At the vehicle's bow, a scanning sonar and a slim acoustic beacon need a common mount. Heights are from the hull's axis; the rest is from the sonar's upright axis.

- Sonar: 3.2 kg, 108 mm in diameter from 134 to 270 mm. Below that its foot is 112 mm wide. Its head reaches up to 346 mm.
- Beacon: 0.33 kg, 40 mm in diameter from 103 to 235 mm, with its axis 100 mm ahead.
- Two legs end in level faces at 135 mm. Each has M6 threads 98 and 120 mm out, 21 mm ahead of the axis.
- A separate rear clamp takes 4.8 mm tapping screws from the front, at ±69 mm, 158 and 189 mm high.
- A separate strap holds the beacon from the front, with two such screws at ±31 mm, 157 mm high.

Both units lift out for service. The mount lives in the sea and gets knocked on deck. We build 12 a year.

Two half-round seats, two wings and a web in one piece would take several set-ups to mill. Printed from PA12 powder it needs no tool, which suits 12 a year, and it can't corrode against the cans.

The front half of the sonar's clamp is 10 mm thick and 66 mm high. It stops 1 mm short of the middle, so the screws can draw the halves together. Its ears have 5.5 mm clearance holes.

The wings are 12 mm thick and 42 mm wide, and lie on the legs, each held by two M6 screws 18 mm long. Half of the 3.5 kg, 17 N, acts on a lever of 44 mm and bends each with less than 1 MPa. A knock of ten times the weight from above would still stay under the material's strength of about 48 MPa.

The same 340 N from ahead on the sonar's head, 180 mm above the wings, sets these sizes. It twists each wing with 31 N m. In wings of 6 mm that would be 67 MPa in shear, where PA12 bears about 28; in 12 mm it is 18.

It also pulls each upper clamp screw with some 660 N. That would bend ears of 5 mm with about 48 MPa, and a wall of 5 mm with about 60. At 10 mm they bear at most 14, since the wall's outside also comes nearer to the screws. The tapping screws are 25 mm long: past the ears and the gap, 13 mm is left for the rear clamp. Its wall takes the same pull, so its designer is asked to make that 10 mm thick too, outward from the sonar.

The beacon's seat is 44 mm high and joined to the clamp by a 24 mm wide web. Its ears are 12 mm thick, so the tapping screws bite directly.

The model, in build123d:

```python
"""Sonar bridge. The clamp's front half, with wings for the legs and a seat for the beacon."""

import math
from build123d import *

def tan(degrees):
    return math.tan(math.radians(degrees))


FORE = (0, -1, 0)
UP = (0, 0, 1)
CLEAR = {2: 2.4, 2.5: 2.9, 3: 3.4, 4: 4.5, 5: 5.5, 6: 6.6, 8: 9, 10: 11}
SONAR_Y = 465
SONAR_R = 54
BEACON_Y = 365
BEACON_R = 20
BRIDGE_Z, BRIDGE_T, BRIDGE_HALF, BRIDGE_Y, BRIDGE_SCREWS = 135, 12, 138, (422, 466), [(98, 444), (120, 444)]
CLAMP_TOP, CLAMP_WALL, CLAMP_EAR, CLAMP_SCREWS = 201, 10, 69, (158, 189)
BEACON_STRAP_H, BEACON_EAR, BEACON_WALL, TAPPED_EAR = 44, 31, 5, 12


def arc(a, b, radius):
    """The short arc from a to b; it turns left if the radius is positive."""
    chord = b - a
    sag = abs(radius) - math.sqrt(max(radius**2 - chord.length**2 / 4, 0))
    return Edge.make_three_point_arc(a, (a + b) / 2 + Vector(chord.Y, -chord.X).normalized() * math.copysign(sag, radius), b)


def outline(points, plane=Plane.XY):
    """A face through points (u, v); (u, v, radius) is reached on an arc."""
    edges = []
    for a, b in zip(points[-1:] + points[:-1], points):
        p, q = Vector(*a[:2]), Vector(*b[:2])
        if (q - p).length > 1e-6:
            edges.append(arc(p, q, b[2]) if len(b) > 2 else Edge.make_line(p, q))
    face = Face(Wire(edges))
    return plane * (face if face.normal_at().Z > 0 else -face)


def rounded(corners, plane=Plane.XY):
    """A polygon whose corners (u, v, radius) are filleted."""
    points = []
    for before, corner, after in zip(corners[-1:] + corners[:-1], corners, corners[1:] + corners[:1]):
        c = Vector(*corner[:2])
        if len(corner) < 3:
            points.append(corner)
            continue
        a, b = (Vector(*before[:2]) - c).normalized(), (Vector(*after[:2]) - c).normalized()
        back = corner[2] / tan(a.get_angle(b) / 2)
        points += [tuple(c + a * back)[:2], (*tuple(c + b * back)[:2], math.copysign(corner[2], b.cross(a).Z))]
    return outline(points, plane)


def slab(u0, u1, v0, v1, plane=Plane.XY, radius=0):
    return rounded([(u, v, radius) if radius else (u, v) for u, v in ((u0, v0), (u1, v0), (u1, v1), (u0, v1))], plane)


def disc(radius, centre=(0, 0), plane=Plane.XY):
    return plane * Face(Wire.make_circle(radius, Plane((*centre, 0))))


def level(z):
    return Plane.XY.offset(z)


def spot(point, way=UP, across=None):
    """A place on a face: its z points out of the work."""
    return Plane(tuple(point), x_dir=across and tuple(across), z_dir=tuple(way)).location


def spots(points, z=0, way=UP):
    return [spot((*p, z), way) for p in points]


def cut(places, profile):
    tool = Solid.revolve(outline(profile, Plane.XZ), 360, Axis.Z)
    add([place * tool for place in places], mode=Mode.SUBTRACT)


def drill(places, diameter, depth, above=0):
    cut(places, [(0, above), (diameter / 2, above), (diameter / 2, -depth), (0, -depth)])


def clamp_half(thickness):
    """The front half of a clamp about the sonar's axis, 1 short of the middle; its ears are so thick."""
    ear = CLAMP_EAR + 9
    extrude((disc(SONAR_R + CLAMP_WALL) & slab(-ear, ear, -ear, -1)).moved(Pos(0, 0, BRIDGE_Z)), CLAMP_TOP - BRIDGE_Z)
    extrude(slab(-ear, ear, -1 - thickness, -1, level(BRIDGE_Z)), CLAMP_TOP - BRIDGE_Z)


def clamp_screws():
    return [spot((side * CLAMP_EAR, -1 - CLAMP_WALL, z), FORE) for side in (1, -1) for z in CLAMP_SCREWS]


def beacon_screws(y):
    return [spot((side * BEACON_EAR, y, BRIDGE_Z + BEACON_STRAP_H / 2), FORE) for side in (1, -1)]


beacon = BEACON_Y - SONAR_Y
with BuildPart() as bridge:
    clamp_half(CLAMP_WALL)
    extrude(slab(-BRIDGE_HALF, BRIDGE_HALF, BRIDGE_Y[0] - SONAR_Y, -1, level(BRIDGE_Z), 2), BRIDGE_T)
    extrude(slab(-BEACON_EAR - 7, BEACON_EAR + 7, beacon + 1, beacon + 1 + TAPPED_EAR, level(BRIDGE_Z)) + (disc(BEACON_R + BEACON_WALL, (0, beacon), level(BRIDGE_Z)) & slab(-30, 30, beacon + 1, 0, level(BRIDGE_Z))), BEACON_STRAP_H)
    extrude(slab(-12, 12, beacon + BEACON_R, -SONAR_R + 3, level(BRIDGE_Z)), BEACON_STRAP_H)
    drill([Pos(0, 0, CLAMP_TOP)], 2 * SONAR_R, CLAMP_TOP - BRIDGE_Z)
    drill([Pos(0, beacon, CLAMP_TOP)], 2 * BEACON_R, CLAMP_TOP - BRIDGE_Z)
    drill(spots([(side * x, y - SONAR_Y) for x, y in BRIDGE_SCREWS for side in (1, -1)], BRIDGE_Z + BRIDGE_T), CLEAR[6], BRIDGE_T)
    drill(clamp_screws(), CLEAR[5], CLAMP_WALL)
    drill(beacon_screws(beacon + 1), 3.8, TAPPED_EAR)

result = bridge.part
```
